We need the footing that ties a palletizing arm's pedestal and its panel post to a concrete floor. Take the arm's vertical axis as datum.

- Four pedestal posts, each with two M8 threads in its foot, at (±113, ±113) and (±172, ±172).
- Panel post, 56 × 90, centred at (606, −200), with M8 threads at (586, −237) and (626, −163).
- Four steel angles round the pedestal, each held by three M10 screws 220 from the axis, at −140, 0 and 140 along its side. The screws reach 11 below the angle.
- Two infill sheets, M5 at (±80, ±144).
- Air receiver, four M8 at 45° on a 216 circle round (−10, 0).

A hard stop with the arm stretched up at a slant makes an overturning moment of 1.9 kN m at the floor, in any direction. The footing must stay within 1,200 × 800 mm, and be anchored with M16. Floors get hosed down. 1,200 a year.

One flat plate can carry every foot, so I laser cut it from S235 and paint it. It measures 1,000 × 640 mm, with its middle at (220, −20), so that it reaches under the panel post and leaves a margin for anchors round the pedestal.

Six 18 mm anchor holes stand 40 mm in from the edges, in two rows 560 apart. The two at x = 680 stand too far out on the bare plate to help hold the pedestal, so I count on the other four. If the arm pulls toward −x, the plate tips about the angle's screws on that side, and two anchors hold it 440 mm away: 1,900 / 0.44 / 2 gives about 2.2 kN each. If it pulls toward a corner, one anchor may bear it all, 590 mm from the nearest screws on that corner's side: 1,900 / 0.59 gives about 3.2 kN, which an M16 anchor in sound concrete holds with ease.

The thickness is 15 mm. It gives the M10 screws their full 11 mm of thread, so no nuts are needed below. It also takes the countersinks for the posts' screws, 18.4 mm wide, from the underside, so the plate lies flat on the floor. The holes for angles, sheets and receiver are tapped right through. Corners have a 20 mm radius. The plate weighs about 75 kg.

CAD program (CadQuery, mm):

```python
"""Floor plate."""

import cadquery as cq

CLEARANCE = {2.5: 2.9, 3: 3.4, 4: 4.5, 5: 5.5, 6: 6.6, 8: 9, 10: 11, 12: 13.5, 16: 17.5}

PEDESTAL = 360
POST = 75
PROFILE_WALL = 5
FLOOR_PLATE, FLOOR_CENTRE = (1000, 640, 15), (220, -20)
CORNER_PORT = 16
POST_AT = (PEDESTAL - POST) / 2
GUSSET = 12
SKIRT_FLOOR_SCREWS = [(x, 40) for x in (-140, 0, 140)]
RECEIVER_AT = (-10, 0)
RECEIVER_CIRCLE, RECEIVER_SIZE, RECEIVER_COUNT = 216, 8, 4
INFILL_FOOT_SCREWS = [(-80, 19), (80, 19)]
SINK = 18.4
PANEL_POST = (56, 90)
PANEL_POST_AT = (606, -200)


def port_spots(size=(POST, POST)):
    return [[k * (side - CORNER_PORT) / 2 for side in size] for k in (-1, 1)]


def floor_screw_places():
    corners = [(i * (POST_AT + x), j * (POST_AT + y)) for i in (-1, 1) for j in (-1, 1) for x, y in port_spots()]
    return corners + [(PANEL_POST_AT[0] + x, PANEL_POST_AT[1] + y) for x, y in port_spots(PANEL_POST)]


def infill_foot_places():
    inner = PEDESTAL / 2 - PROFILE_WALL - GUSSET
    return [(x, k * (inner - z)) for k in (-1, 1) for x, z in INFILL_FOOT_SCREWS]


def skirt_floor_places():
    places = [(x, k * (PEDESTAL / 2 + out)) for k in (-1, 1) for x, out in SKIRT_FLOOR_SCREWS]
    return places + [(y, x) for x, y in places]


thickness = FLOOR_PLATE[2]

piece = (
    cq.Workplane("XY", origin=(*FLOOR_CENTRE, 0))
    .box(*FLOOR_PLATE, centered=(True, True, False))
    .edges("|Z")
    .fillet(20)
)

# M16 floor anchors
piece = (
    piece.faces(">Z")
    .workplane(origin=(*FLOOR_CENTRE, thickness))
    .rarray((FLOOR_PLATE[0] - 80) / 2, FLOOR_PLATE[1] - 80, 3, 2)
    .hole(18)
)

# Post screws, countersunk from below, where the workplane's y points to -Y
piece = (
    piece.faces("<Z")
    .workplane(origin=(0, 0, 0))
    .pushPoints([(x, -y) for x, y in floor_screw_places()])
    .cskHole(CLEARANCE[8], SINK, 90)
)

# Tapped holes for the infill feet, the skirt and the receiver
piece = (
    piece.faces(">Z")
    .workplane(origin=(0, 0, thickness))
    .pushPoints(infill_foot_places())
    .hole(5)
    .faces(">Z")
    .workplane(origin=(0, 0, thickness))
    .pushPoints(skirt_floor_places())
    .hole(10)
    .faces(">Z")
    .workplane(origin=(*RECEIVER_AT, thickness))
    .polarArray(RECEIVER_CIRCLE / 2, 45, 360, RECEIVER_COUNT)
    .hole(RECEIVER_SIZE)
)

result = piece
```
